Compound gear in a servo's train, between the second gear and the output wheel. Sizes in mm, heights from the servo's underside.
- Turns on a fixed pin, 1.2 across.
- Driven by an 8-tooth pinion: module 0.4, 20 degrees, shift 0.45, tip 4.3, centres 7.4, z 23.75 to 27.0. Reduction 3.5.
- Drives a 21-tooth wheel on the opposite side: module 0.55, shift 0.24, tip 12.7, centres 9.15, z 19.9 to 23.75. Reduction 1.91. Its shaft, 6.0 across, rises from it through the ceiling.
- Below: it rests on another gear's end at z 20.35. A 12.36 wheel on the driving pinion's axis has its top at z 20.1.
- Above: a fixed thrust boss, 3.0 across, ends at z 26.55; the ceiling is at z 27.4. Side walls are 13 apart.
- Stall: 0.125 N m in, 0.22 N m at the output wheel.
- Greased, -10 to 50 °C, 200,000 a year.

The two ratios fix the teeth: 28 on the wheel and 11 on the pinion. The pinion carries 40 N at stall (0.22 N m / 5.43 mm) and the wheel 24 N (0.125 N m / 5.26 mm), so both rows are tall. The pinion is 3.65 high and the wheel 3.05.

The wheel sits on top. It passes over the output wheel with 0.3 between them, more than the end float can close. Its tips, 12.0 across, clear the output shaft by 0.15 (9.15 - 6.0 - 3.0).

Injection-moulded acetal runs on the steel pin without a bush. The bore is 1.23 and 6.0 long, so the gear stays upright although its two loads act at different heights. Both rows and the bore's core pin lie in one half of the mould, which keeps them in line.

A dish, 6.6 across and 0.7 deep, takes the thrust boss with 0.15 to spare. The three gates are on its floor, where their marks touch nothing.

The part in CadQuery (millimetres):

```python
"""Third gear, drawn with its underside at z = 0, which is 20.4 above the servo's underside."""

import math
import cadquery as cq

blend_r = 0.3
deck_z = 17.6
lead_in = 0.3
output_centres = 9.15
pin_centres = 7.4
stage_3 = (0.4, pin_centres, 0.015, (8, 0.45, 4.3), (28, 0.03, 12.0))
stage_4 = (0.55, output_centres, 0.012, (11, 0.4, 7.63), (21, 0.24, 12.7))
pressure_deg = 20
first_face, second_face, third_face, output_mesh = 0.8, 1.2, 3.05, 3.35
wheel_gap = 0.3  # between wheels that overlap: more than their end float can close
first_z = deck_z + 0.2
second_z = first_z + first_face + wheel_gap
third_z = second_z + second_face + wheel_gap
output_top_z = third_z + output_mesh
gears_top_z = output_top_z + wheel_gap + third_face
third_high = gears_top_z - third_z
pin_d = 1.2
gear_play = 0.03
dish_r, dish_deep = 3.3, 0.7  # in the third gear: it takes the roof's boss and the gate marks


def turned(outline):
    """An outline (r, z) revolved about an upright axis."""
    return cq.Workplane("XZ").polyline(outline).close().revolve(360, (0, 0, 0), (0, 1, 0))


def gear_plan(stage, gear, mate, heading):
    """Involute teeth with fully rounded roots; one tooth points along heading."""
    (module, centres, thinning, *_), (teeth, shift, tip_d) = stage, gear
    pressure, pitch_r, step = math.radians(pressure_deg), module * teeth / 2, 360 / teeth
    base_r, tip_r, root_r = pitch_r * math.cos(pressure), tip_d / 2, centres - mate[2] / 2 - module / 4
    thick = module * (math.pi / 2 + 2 * shift * math.tan(pressure)) - thinning

    def half_angle(r):
        roll = math.acos(min(base_r / r, 1))
        return math.degrees(thick / 2 / pitch_r + math.tan(pressure) - pressure - math.tan(roll) + roll)

    def unrolled(r):
        return math.sqrt(max(r * r - base_r * base_r, 0))

    def point(r, angle):
        return r * math.cos(math.radians(angle)), r * math.sin(math.radians(angle))

    round_r = 0.4 * module
    for _ in range(12):  # the round that touches both flanks and the root circle
        round_r = base_r * math.radians(step / 2 - half_angle(root_r + round_r))
    start_r = math.hypot(base_r, max(unrolled(root_r + round_r) - round_r, 0))
    parts = 2 if teeth < 17 else 1  # arcs to a flank
    radii = [
        math.hypot(base_r, unrolled(start_r) + (unrolled(tip_r) - unrolled(start_r)) * (k / 2 / parts) ** 0.7)
        for k in range(2 * parts + 1)
    ]
    inward = radii[::-1]

    plan = cq.Workplane("XY").moveTo(*point(start_r, heading - half_angle(start_r)))
    for at in (heading + k * step for k in range(teeth)):
        for middle, end in zip(radii[1::2], radii[2::2]):
            plan = plan.threePointArc(point(middle, at - half_angle(middle)), point(end, at - half_angle(end)))
        plan = plan.threePointArc(point(tip_r, at), point(tip_r, at + half_angle(tip_r)))
        for middle, end in zip(inward[1::2], inward[2::2]):
            plan = plan.threePointArc(point(middle, at + half_angle(middle)), point(end, at + half_angle(end)))
        plan = plan.threePointArc(point(root_r, at + step / 2), point(start_r, at + step - half_angle(start_r)))
    return plan.close()


def pinion_plan(stage, toward):
    *_, pinion, wheel = stage
    return gear_plan(stage, pinion, wheel, toward)


def wheel_plan(stage, toward):
    """A gap faces the pinion."""
    *_, pinion, wheel = stage
    return gear_plan(stage, wheel, pinion, toward + 180 / wheel[0])


def gear_bore(z0, z1):
    r = (pin_d + gear_play) / 2
    return turned([(0, z0), (r + 0.1, z0), (r, z0 + lead_in), (r, z1), (0, z1)])


pinion = pinion_plan(stage_4, 180).extrude(third_high - third_face)
wheel = wheel_plan(stage_3, 0).extrude(third_face).translate((0, 0, third_high - third_face))
bore = gear_bore(0, third_high)
dish = (
    turned([(0, third_high), (0, third_high - dish_deep), (dish_r - 0.1, third_high - dish_deep), (dish_r, third_high)])
    .faces("<Z")
    .edges()
    .fillet(blend_r)
)

result = pinion.union(wheel).cut(dish).cut(bore)
```
